Keep fingers off eight live power terminals while an electrician wires them and looks on. Datum: the middle of the terminal row, on the front of its block; y up, z out.

- M5 screws at 18 mm pitch, heads 9.5 mm wide, 1.3 mm behind the datum; driver shafts up to 6 mm. Turned back, a screw bears on the guard and so pushes its wire clamp open.
- Terminal bays open downward at y -11; the fronts of their live bars lie at z -17. Wires come in behind these, through 11 mm holes centred at z -21.6.
- Housing walls: x ±87.2 above y -13, x ±72.5 below; bottom y -26.2; shelf edge y 14. Two ribs 6.8 mm wide at x ±54 reach y -25.5.
- Windows 3 mm high in z, front edges at z -12.4: in both side walls from y -6 to 18, and 8.4 mm wide in the bottom wall at x ±18.
- A thin sheet is later fixed in front by an M3 screw at (45, -19).

It goes on from the front. 20,000 a year.

The electrician has to see the wires, so the guard is clear, flame-retardant polycarbonate, which is also tough enough for snap arms. The arms, skirt and boss make it a moulding.

A 2.4 mm plate fills the space between the walls, with two small notches round the ribs. Its eight holes are 6.5 mm: a 6 mm driver passes, a finger doesn't, and the 9.5 mm screw heads can't come out.

A skirt 1.4 mm thick runs 12 mm back across the open ends of the bays. It ends about 4 mm before the wire holes, so it doesn't hinder the wires.

Four arms catch in the windows, two sideways and two at the bottom. They are 8 wide, 1.5 thick and catch at 12.7 mm, with 0.3 mm of play. Bending them by the 1.1 mm barb strains them 1.5 x 1.5 x 1.1 / 12.7² = 1.5 %.

The barbs' square backs also hold the plate when a screw is turned back against it. A loose clamp slides at a few newtons. Even 20 N on one arm, 1.4 mm off its middle, bends it inward by only 20 x 1.4 x 12.7² / (2 x 2300 x 2.25) = 0.4 mm, and the barb reaches 0.9 mm into the wall. A screw that is turned on once its clamp is fully open presses far harder and could force the guard off, so the wiring instructions must say to stop there.

An 8 mm boss behind the plate takes a threaded M3 insert for the sheet.

The part in FreeCAD (millimetres):

```python
"""Terminal guard. A clear lid that shuts the power terminals in, from the shelf to the bottom wall, and stays on for wiring. Four barbs catch in the middle housing."""

from math import radians, tan
import FreeCAD as App
import Part
from FreeCAD import Vector

STEP_D = 88
THIN = 2
DRAFT = 0.5
SEAM = 0.5
PLAY = 0.2
EASY = 0.3
CORNER_R = 2
ROOT_R = 0.8
SMALL_R = 0.5
M3_BOSS = 8
M3_INSERT = 4
BARB_LAND = 0.7
BARB_RAMP = 2.4
BARB_TIP = 0.4
BARB_INSET = 0.3
VENT_W = 3
VENT_PITCH = 6.25
MIDDLE_VENTS = [112.7 + VENT_PITCH * k for k in range(5)]
PASTE = 0.1
MODULE_H = 17
POWER_T = 2
POWER_D = STEP_D + PASTE + MODULE_H
POWER_TOP = POWER_D + POWER_T
POLE_PITCH = 18
POLES = [POLE_PITCH * (k - 3.5) for k in range(8)]  # L1, L2, L3, PA, PB, U, V, W
BLOCK_Y = (-11, 13)
BLOCK_TOP = 32
GUARD_X, GUARD_Y, GUARD_T, GUARD_HOLE = 87, (-12, 13.7), 2.4, 6.5  # a screwdriver passes, a finger doesn't
GUARD_APRON, GUARD_SNAPS = (71.5, -26), (-POLE_PITCH, POLE_PITCH)  # it reaches the bottom wall
GUARD_ARM, GUARD_SKIRT = (8, 1.5, 1.1), (1.4, 12)  # width, thickness and barb; thickness and height
FLOOR_SCREW = (POLES[6], -19)
FLOOR_BOSS = 6.5
FLOOR_HOLE = 4.5
HOUSING_SCREWS = [(x, h) for h in (-146, 146) for x in (-3 * POLE_PITCH, 3 * POLE_PITCH)]
EAR_RIB = ((6, 2.8), (6.8, 2))
SNAP_D = MIDDLE_VENTS[2]
GUARD_REACH = POWER_TOP + BLOCK_TOP - SNAP_D - VENT_W / 2 + EASY
UP, DOWN = Vector(0, 0, 1), Vector(0, 0, -1)


def about(middle, size):
    return middle - size / 2, middle + size / 2


def rectangle(xs, ys, z, r=0):
    """A closed wire at z, with rounded corners if r is given."""
    (x0, x1), (y0, y1) = xs, ys
    if not r:
        return Part.makePolygon([Vector(x, y, z) for x, y in ((x0, y0), (x1, y0), (x1, y1), (x0, y1), (x0, y0))])
    return Part.Wire([
        Part.makeLine(Vector(x0 + r, y0, z), Vector(x1 - r, y0, z)),
        Part.makeCircle(r, Vector(x1 - r, y0 + r, z), UP, 270, 360),
        Part.makeLine(Vector(x1, y0 + r, z), Vector(x1, y1 - r, z)),
        Part.makeCircle(r, Vector(x1 - r, y1 - r, z), UP, 0, 90),
        Part.makeLine(Vector(x1 - r, y1, z), Vector(x0 + r, y1, z)),
        Part.makeCircle(r, Vector(x0 + r, y1 - r, z), UP, 90, 180),
        Part.makeLine(Vector(x0, y1 - r, z), Vector(x0, y0 + r, z)),
        Part.makeCircle(r, Vector(x0 + r, y0 + r, z), UP, 180, 270),
    ])


def pad(xs, ys, zs, draft=0, r=0):
    """A rectangle sketched at zs[0] and extruded to zs[1], narrowing by the draft."""
    foot = rectangle(xs, ys, zs[0], r)
    if not draft:
        return Part.Face(foot).extrude(Vector(0, 0, zs[1] - zs[0]))
    inset = abs(zs[1] - zs[0]) * tan(radians(draft))
    end = rectangle((xs[0] + inset, xs[1] - inset), (ys[0] + inset, ys[1] - inset), zs[1], max(r - inset, 0))
    return Part.makeLoft([foot, end], True, True)


def drafted_peg(x, y, diameter, zs):
    """A circle sketched at zs[0] and extruded down to zs[1], narrowing by the draft."""
    height = zs[0] - zs[1]
    return Part.makeCone(diameter / 2, diameter / 2 - height * tan(radians(DRAFT)), height, Vector(x, y, zs[0]), DOWN)


def round_root(part, xs, ys, z, radius=ROOT_R):
    """Blends the rib or boss within xs and ys into the face at z that it stands on."""
    spans = [(low - PLAY / 4, high + PLAY / 4) for low, high in (xs, ys, (z, z))]
    edges = [e for e in part.Edges if all(low < c < high for c, (low, high) in zip(e.CenterOfMass, spans))]
    return part.makeFillet(radius, edges)


def snap_arm(length, wide, thick, barb):
    """A drafted arm that hangs from the origin, whose barb catches toward +x at that length from the root; the root lies on the barb's side."""
    nose = BARB_TIP + BARB_RAMP * barb
    arm = pad((-thick, 0), about(0, wide), (0, -length - nose), DRAFT)
    half = wide / 2 - BARB_INSET
    points = [(length, -BARB_INSET), (length, barb), (length + BARB_LAND * barb, barb), (length + nose, -BARB_INSET)]
    profile = Part.makePolygon([Vector(out, -half, -down) for down, out in points + points[:1]])
    hook = Part.Face(profile).extrude(Vector(0, 2 * half, 0))
    return arm.fuse(hook).removeSplitter()


(wide, thick, barb), (half, edge) = GUARD_ARM, GUARD_APRON
part = pad((-GUARD_X, GUARD_X), GUARD_Y, (0, GUARD_T), r=CORNER_R)
part = part.fuse(pad((-half, half), (edge, 0), (0, GUARD_T), r=CORNER_R)).removeSplitter()
for x, _ in HOUSING_SCREWS[:2]:
    part = part.cut(pad(about(x, EAR_RIB[1][0] + 2 * SEAM), about(edge, EAR_RIB[1][1]), (0, GUARD_T), r=SMALL_R))

skirt = about(0, 2 * (half - THIN)), about(BLOCK_Y[0] - GUARD_SKIRT[0], GUARD_SKIRT[0])
part = part.fuse(pad(*skirt, (0, -GUARD_SKIRT[1]), DRAFT, SMALL_R)).removeSplitter()
part = round_root(part, *skirt, 0, SMALL_R)

for x in POLES:
    part = part.cut(drafted_peg(x, 0, GUARD_HOLE, (GUARD_T, 0)))

x, y = FLOOR_SCREW
part = part.fuse(drafted_peg(x, y, M3_BOSS, (0, -FLOOR_BOSS))).removeSplitter()
part = round_root(part, about(x, M3_BOSS), about(y, M3_BOSS), 0)
part = part.cut(Part.makeCylinder(M3_INSERT / 2, GUARD_T + FLOOR_HOLE, Vector(x, y, -FLOOR_HOLE)))

arm = snap_arm(GUARD_REACH, wide, thick, barb)
for root, angle in [(Vector(-GUARD_X, 0, 0), 180), (Vector(GUARD_X, 0, 0), 0)] + [(Vector(x, edge, 0), -90) for x in GUARD_SNAPS]:
    part = part.fuse(arm.rotated(Vector(0, 0, 0), UP, angle).translated(root)).removeSplitter()
    inner = root + App.Rotation(UP, angle).multVec(Vector(-thick, 0, 0))
    part = part.makeFillet(SMALL_R, [e for e in part.Edges if (e.CenterOfMass - inner).Length < 0.01])

result = part
Part.show(result)
```
